We need a rod that joins the left hip's yoke to the thigh of a walking exoskeleton. It turns in the yoke to set toe-out, and slides in the thigh to set its length.

Heights are from the lower face of the yoke bush's flange, positive toward the knee.

- Bush: bore 22 mm, flange 30 across, with a 2 mm chamfer at the flange's mouth; the yoke's bore ends at -27.
- Lock pin, 5 mm, sideways right through: at -21, -14 or -7, for 0, 8 or 16 degrees of toe-out.
- Stop screw M5 from behind at -20.5: ends the turn at 5 degrees in and 30 out, and keeps the rod in.
- Thigh clamp: bore 22 with a 1 mm chamfer, its end face travelling from 3 to 113; staff read the setting there.
- Key screw M6 from behind, travelling from 49 to 159.
- The knee's moving parts begin at 172.

Bending: 63 N m at every step, and now and then 146 N m, the knee drive's peak. Yearly number: 100.

Bending at every step governs, in a piece that should stay light, so I turn it from 7075. Both ends are 21.95 mm, to run in the bush and slide in the clamp.

A collar 29 mm across and about 2 thick bears on the bush's flange. Its fillets are 2 mm on both sides, because a sharp corner here would start a crack; I estimate 95 MPa in them at 63 N m. A 10 mm bore, 118 deep from the knee's end, saves mass and stops short of the collar. Where bore and keyway coincide, the section modulus is about 810 mm³, so 146 N m gives 180 MPa there, and 95 × 146 / 63 = 220 MPa in the fillets, both well below yield.

The keyway is 6.1 mm wide and 3.5 deep, and its ends limit the length setting. A short cross slot does the same for the rotation. Three reamed 5 mm holes, each turned by its toe-out angle, take the lock pin. The scale is eleven round-bottomed rings, 10 mm apart and only 0.1 deep. Cut with a radius of 1.5 mm, they still raise the stress about 1 + 2 × √(0.1 / 1.5) = 1.5 times. Where they cross the keyway over the bore, 63 N m gives 63,000 / 810 × 1.5 = 117 MPa at every step, and 146 N m gives 270 MPa. The keyway's end near the collar takes the most: milled with a 0.5 mm radius in the corner of its floor, it raises the solid rod's 63,000 / 1,038 = 61 MPa about 2.14 times, to 130 MPa at every step, and 146 N m gives 300 MPa there. The model draws that corner sharp, so the radius must be added. Bare 7075-T6 endures about 160 MPa fully reversed and yields near 500, so all of these hold, but the rings must not be cut deeper or sharper. Black anodising, as on the parts around it, can take a third off the endurance and leave about 107 MPa, which is too little: this rod must go without, and get a thin chemical conversion coat instead.

The model, in CadQuery:

```python
"""Left thigh rod.

Z runs toward the knee from the collar's knee-side face, so the brief's heights are Z + 2; Y is forward, X the wearer's left.
YOKE_END, STUB_TIP, DOG_X, ROD_SHOULDER and the holes in TOE_OUT count from the yoke's abduction pin, THIGH_KEY_X from the knee's axis, all positive up the limb.
"""

import math
import cadquery as cq

LEFT = 1
THIGH_RANGE = (380, 490)
ABDUCTION_X = 66
ROTATION_RANGE = (-5, 30)
YOKE_END = -79
STUB_D = 22
STUB_L = 25
BUSH_FLANGE = 2
STUB_TIP = YOKE_END + STUB_L
DOG_X = -60.5
LOCK_PIN_D = 5
TOE_OUT = {0: -60, 8: -67, 16: -74}  # degrees of thigh rotation, and the hole in which a lock pin holds them
THIGH_ROD_D = 22
THIGH_ROD_L = 167
THIGH_KEY_X = 184
ROD_COLLAR, ROD_FILLET, SCALE_TOOL, SCALE_DEEP = 1.95, 2, 3, 0.1  # 63 N m, driving and standing on one leg, give 95 MPa in the fillets and the scale's rings, 117 where these cross the keyway over the bore, and 130 at the keyway's end with 0.5 in its floor's corner
ROD_SHOULDER, THIGH_SCALE = YOKE_END - BUSH_FLANGE - 2, range(11, 112, 10)
LEAD_IN = 0.3
POINT = math.tan(math.radians(31))  # a 118 degree drill


def polar(radius, degrees):
    return radius * math.cos(math.radians(degrees)), radius * math.sin(math.radians(degrees))


side = LEFT

r, stub, tip = THIGH_ROD_D / 2 - 0.025, STUB_D / 2 - 0.025, ROD_SHOULDER - STUB_TIP + 0.2
rod = (
    cq.Workplane("XZ")
    .moveTo(0, tip)
    .lineTo(stub - 0.5, tip)
    .lineTo(stub, tip + 0.5)
    .lineTo(stub, -ROD_COLLAR - ROD_FILLET)
    .tangentArcPoint((stub + ROD_FILLET, -ROD_COLLAR), relative=False)
    .lineTo(14.5, -ROD_COLLAR)
    .lineTo(14.5, 0)
    .lineTo(r + ROD_FILLET, 0)
    .tangentArcPoint((r, ROD_FILLET), relative=False)
    .lineTo(r, THIGH_ROD_L - 1)
    .lineTo(r - 1, THIGH_ROD_L)
    .lineTo(0, THIGH_ROD_L)
    .close()
    .revolve(360, (0, 0, 0), (0, 1, 0))
)

scale = (
    cq.Workplane("XZ")
    .pushPoints([(r - SCALE_DEEP + SCALE_TOOL / 2, z) for z in THIGH_SCALE])
    .circle(SCALE_TOOL / 2)
    .revolve(360, (0, 0, 0), (0, 1, 0))
)
rod = rod.cut(scale)

keys = [length - ABDUCTION_X + ROD_SHOULDER - THIGH_KEY_X for length in THIGH_RANGE]
keyway = (
    cq.Workplane("XZ", origin=(0, -r + 3.5, sum(keys) / 2))
    .slot2D(keys[1] - keys[0] + 6.1, 6.1, 90)
    .extrude(r)
)
rod = rod.cut(keyway)

flank = math.degrees(math.asin(2.5 / stub))
ends = [side * (polar(stub, a + k * flank)[1] - k * 2.55) for a, k in zip(ROTATION_RANGE, (-1, 1))]
dog_slot = (
    cq.Workplane("XZ", origin=(sum(ends) / 2, -5.7, ROD_SHOULDER - DOG_X))
    .slot2D(abs(ends[1] - ends[0]) + 5.1, 5.1)
    .extrude(stub)
)
rod = rod.cut(dog_slot)  # ends the rotation

for angle, x in TOE_OUT.items():
    plane = cq.Plane(
        origin=(*polar(stub, side * angle), ROD_SHOULDER - x),
        xDir=(0, 0, 1),
        normal=(*polar(1, side * angle), 0),
    )
    rod = rod.copyWorkplane(cq.Workplane(plane)).cskHole(LOCK_PIN_D, LOCK_PIN_D + 2 * LEAD_IN, 90)

bore = (
    cq.Workplane("XZ")
    .polyline([
        (0, THIGH_ROD_L),
        (5, THIGH_ROD_L),
        (5, THIGH_ROD_L - 118),
        (0, THIGH_ROD_L - 118 - 5 * POINT),
    ])
    .close()
    .revolve(360, (0, 0, 0), (0, 1, 0))
)
rod = rod.cut(bore)

result = rod
```
